Six arms of a drone meet between two parallel plates, 22 mm apart. This is the upper one. Datum: the hub's middle, x along the two fixed arms.

M2.5 screws pass it at:
- arm clamps: (±29.5, ±10.5) and (±66, ±10.5), heads on top
- pivots of the folding arms: (±13.75, ±23.8)
- clips that hold those arms: (±23.9, ±58.4) and (±17.0, ±62.4)

A receiver housing, 50 mm across, sits 1.5 mm above the plate at (0, 45.5), over some of the pivot and clip screws. A 2 mm hex key must reach screws below at (±33.5, ±33.5). Keep the middle open for 40 mm: cables, air tubes and a 29 x 22 mm cover go through.

Each arm lifts with up to 16 N at 345 mm from the middle; at a fixed arm that puts 138 N up at the outer clamp and 122 N down at the inner. Salt spray. 150 a year; every gram counts.

This is a flat part full of holes, at 150 a year: laser-cut sheet, with no tool to pay for. 6061-T6 in 2 mm is much cheaper than carbon sheet, and anodising protects it from salt.

The outline is twelve-sided, 140 x 138 mm, and follows the outermost screws; the clamp holes keep 2.5 mm of metal to the edge. The middle hole is 44 mm.

The pivot and clip screws are countersunk at 90 degrees, because the housing leaves only 1.5 mm over some of them. The clamp screws lie clear of it and keep plain 2.9 mm holes. Four 3 mm holes let the hex key through, but not the screws beneath.

Four triangular windows take out about 1,800 mm², or 10 g. They lie clear of the screws, and beside each side window at least 12 mm of plate still joins the inner and outer clamps, where the 122 N and 138 N pull against each other.

The model, in CadQuery:

```python
"""Upper hub plate."""

import math

import cadquery as cq

STANDOFF_XY = 33.5
PLATE_T = 2
PLATE_CORNERS = [(70, 18), (52, 50), (19, 69)]  # one quarter of the twelve
PLATE_HOLE_D, ACCESS_D, PLATE_BOLT_D = 44, 3, 2.9
SIDE_WINDOW, END_WINDOW = (31, 57, 16), (25, 55, 17)  # triangles: apex, base, half width
CLAMP_XS = (29.5, 66)
CLAMP_Y = 10.5
PIVOT_R = 27.5
SNAP_R = 62.5
SNAP_SCREWS = (8.5, 16.5)
FOLD_WAY = {60: -1, 120: 1, 240: -1, 300: 1}  # toward the nearest fixed arm
SUNK_HEAD = {2.5: (5.6, 1.5), 3: (6.72, 2)}  # diameter, key


def fourfold(x, y):
    return [(x, y), (-x, y), (-x, -y), (x, -y)]


STANDOFFS = fourfold(STANDOFF_XY, STANDOFF_XY)


def arm_place(angle, r, y=0.0):
    a = math.radians(angle)
    return (r * math.cos(a) - y * math.sin(a), r * math.sin(a) + y * math.cos(a))


def snap_place(angle, y):
    """On a folding arm, with +y the way that it opens."""
    return arm_place(angle, SNAP_R, -FOLD_WAY[angle] * y)


CLAMP_SCREWS = [p for x in CLAMP_XS for p in fourfold(x, CLAMP_Y)]
PIVOTS = [arm_place(a, PIVOT_R) for a in FOLD_WAY]
SNAP_HOLES = [snap_place(a, y) for a in FOLD_WAY for y in SNAP_SCREWS]


def rounded_prism(points, radius):
    outline = cq.Sketch().polygon([*points, points[0]]).vertices().fillet(radius)
    return cq.Workplane("XY").placeSketch(outline).extrude(PLATE_T)


def hub_plate(standoff_hole):
    quarter = PLATE_CORNERS
    half = quarter + [(-x, y) for x, y in reversed(quarter)]
    plate = rounded_prism(half + [(-x, -y) for x, y in half], 6)
    for (apex, base, width), turns in ((SIDE_WINDOW, (0, 180)), (END_WINDOW, (90, 270))):
        window = rounded_prism([(apex, 0), (base, -width), (base, width)], 1.2)
        for turn in turns:
            plate = plate.cut(window.rotate((0, 0, 0), (0, 0, 1), turn))
    return (
        plate.faces(">Z")
        .workplane(origin=(0, 0, PLATE_T))
        .hole(PLATE_HOLE_D)
        .pushPoints(CLAMP_SCREWS)
        .hole(PLATE_BOLT_D)
        .pushPoints(STANDOFFS)
        .hole(standoff_hole)
    )


plate = (
    hub_plate(ACCESS_D)
    .pushPoints(PIVOTS + SNAP_HOLES)
    .cskHole(PLATE_BOLT_D, SUNK_HEAD[2.5][0], 90)
)

result = plate
```
